- Joins a fixed DN50 stainless water pipe to a swivel whose other half turns with a water cannon, and stops pipe and swivel body from turning along.
- Datum: the swivel's axis, on the face of its flange.
- Swivel flange: 116 across, four M10 threads at (±42, ±21).
- Pipe: 60 outside, on the axis. From the datum face inward it is a 66 mm spigot, 24 long, which carries the seal in the swivel's bore. Its elbow starts 18 mm outside the datum face.
- Anchor: a rubber buffer with an M8 stud, 115 below the axis. Its end face lies in the datum plane.
- Water at up to 16 bar acts on a 66 mm seal and pushes the pipe out of the swivel with 5.5 kN.
- Swivel drag and the hose's pull: allow 500 N at the buffer.
- The pipe is taken off for service with an ordinary key.
- Two per machine, 80 a year.

Swivel flange and buffer end in the same plane, so one flat plate can be both pipe flange and arm. It is cut by laser from 10 mm stainless 304, which welds to the pipe without a change of metal.

The round part is 124 across, a little more than the swivel's flange. The pipe passes through a 60.4 hole and is welded in on the outer face. Its 66 mm spigot doesn't pass, so the plate goes on before the elbow. The screws stand 47 from the axis, which leaves 9 mm between their heads and the pipe for the seam.

The thrust of 5.5 kN is held by two pairs of screws, 42 mm to each side of the axis, so it bends the plate most across the middle, where the hole leaves 64 mm of the disc. Each pair holds 2.75 kN, and each half of the seam pushes 19 mm from the axis, which leaves a lever of 23 mm. That makes 63 N m and, without the pipe's help, about 60 MPa; 304 yields at about 210.

The arm is 34 wide, as the 30 mm buffer needs. With 500 N at the buffer it sees about 14 MPa where it leaves the disc. Its end has a 9 mm hole for the stud.

The part in CadQuery (millimetres):

```python
"""Torque arm. The pipe's flange, screwed to the swivel's. Its arm keeps both from turning with the water cannon, through a rubber buffer."""

import cadquery as cq

CLEAR = {4: 4.3, 5: 5.5, 6: 6.6, 8: 9, 10: 11, 12: 13.5, 16: 17.5}
WELD_GAP = 0.4
TORQUE_ARM = 115
TORQUE_ARM_T = 10
BUFFER = (30, 25)
JOINT_FLANGE = 116
JOINT_SCREWS = [(x, y) for x in (-42, 42) for y in (-21, 21)]
PIPE_D = 60

arm = (
    cq.Workplane("XY")
    .circle(JOINT_FLANGE / 2 + 4)
    .extrude(TORQUE_ARM_T)
    .moveTo(0, -TORQUE_ARM / 2)
    .slot2D(TORQUE_ARM + BUFFER[0] + 4, BUFFER[0] + 4, 90)
    .extrude(TORQUE_ARM_T)
    .faces(">Z")
    .workplane(origin=(0, 0, 0))
    .hole(PIPE_D + WELD_GAP)
    .pushPoints(JOINT_SCREWS)
    .hole(CLEAR[10])
    .pushPoints([(0, -TORQUE_ARM)])
    .hole(CLEAR[8])
)

result = arm
```
